This is the long bar of a levelling linkage. It runs above a robot's forearm and keeps the gripper upright.

At each end sits a steel eye that turns on a pin; the pins are 1700 apart. Measured from its own pin, each eye ends in a flat face at 62, which is 52 x 40. The eyes can be given a socket up to 8 deep to suit the bar. Pin distance must come out within 0.2, since an error tilts the gripper.

The load is 6 kN, pull or push, and reverses whenever the arm speeds up or brakes. Close to the elbow the bar passes through a groove 48 wide in the forearm. The arm carries its mass. One per robot, 60 a year, in a dusty hall.

Push decides the size, because a bar this long buckles long before it yields. A 32 x 3 tube in S355 has a second moment of 29,000 mm⁴. Over 1700 between pins it buckles at 20.8 kN, 3.5 times the load. A 25 x 3 tube would buckle at 9.2 kN, which is too close. Plain stress is only 6000 / 273 = 22 MPa.

The tube weighs 3.4 kg, where a solid 32 bar would weigh 10. It leaves 8 on each side in the forearm's groove.

It is simply sawn to 1588 and enters each eye by 6 of the socket's 8. The 2 to spare at each end mean that the saw cut needn't be exact. A jig holds the two eyes by their bores while they are welded on, and sets the pin distance within 0.2. The tube's 3 wall alone would need no preheating, but the eyes are 40 thick and chill the weld, which can then crack. So each eye is warmed to about 100 °C before it is welded.

CAD program (CadQuery, mm):

```python
"""Top rod."""

import cadquery as cq

FOREARM = 1700
EYE_NECK = 62
ROD_D = 32
ROD_WALL = 3
ROD_END = EYE_NECK - 6

d = ROD_D
bore = ROD_D - 2 * ROD_WALL
z0 = ROD_END
z1 = FOREARM - ROD_END

result = (
    cq.Workplane("XY", origin=(0, 0, z0))
    .circle(d / 2)
    .circle(bore / 2)
    .extrude(z1 - z0)
)
```
